Three cables leave the sockets of a junction box on a lift mast and climb to a moving pulley. Springs further on keep them taut with up to 150 N, and that pull must not reach the plugs. The part holds a bought cable clamp, 104 mm wide and 30 mm high, with its centre 130 mm above a steel crossbar; below that the cables need the height to bend upright. The clamp's two M6 screws are 92 mm apart and reach 14 mm beyond its back, which is flush with the bar's front face. The bar is 20 mm thick. A sensor's base occupies its top edge from 41 mm to one side of the clamp's centre. Cold store, -25 °C; 150 a year.

150 N is nothing for steel, so the screws and the neighbours set the sizes. I cut the stand from 15 mm S235 plate, which gives the M6 screws thread over their full 14 mm with no nuts to hold behind the mast.

It is a flat T, welded upright on the bar with the front faces flush. As the bar is 20 mm thick, a 5 mm step is left behind for the fillet.

The stem is 44 mm wide. That keeps it 19 mm from the sensor's base, enough to weld past and to get the sensor off later. Above that it widens at 45 degrees to a head of 108 x 40 mm, which backs the whole clamp. The stand is 150 mm high in all. The laser cuts the outline, and the two holes are tapped afterwards.

CAD program (CadQuery, mm):

```python
"""Cable stand. Stands on the mast's crossbar; its clamp keeps the pull of the mast's cables off their plugs.
The origin is the clamp's centre on the stand's front face, 130 above the bar; z points up and the front faces -x."""

import cadquery as cq

TIE_H = 70
TIE_ZS = (1555, 2980, 3755)
HOSE_ANCHOR_SCREWS = ((-46, 0), (46, 0))
CABLE_STAND_Z, CABLE_STAND_T = 1720, 15


def whole(half):
    """The outline that one half (y, z) belongs to."""
    return [*half, *((-y, z) for y, z in reversed(half))]


foot = TIE_ZS[0] + TIE_H / 2 - CABLE_STAND_Z
result = (
    cq.Workplane("YZ")
    .polyline(whole(((22, foot), (22, -52), (54, -20), (54, 20))))
    .close()
    .pushPoints(HOSE_ANCHOR_SCREWS)
    .circle(6 / 2)
    .extrude(CABLE_STAND_T)
)
```
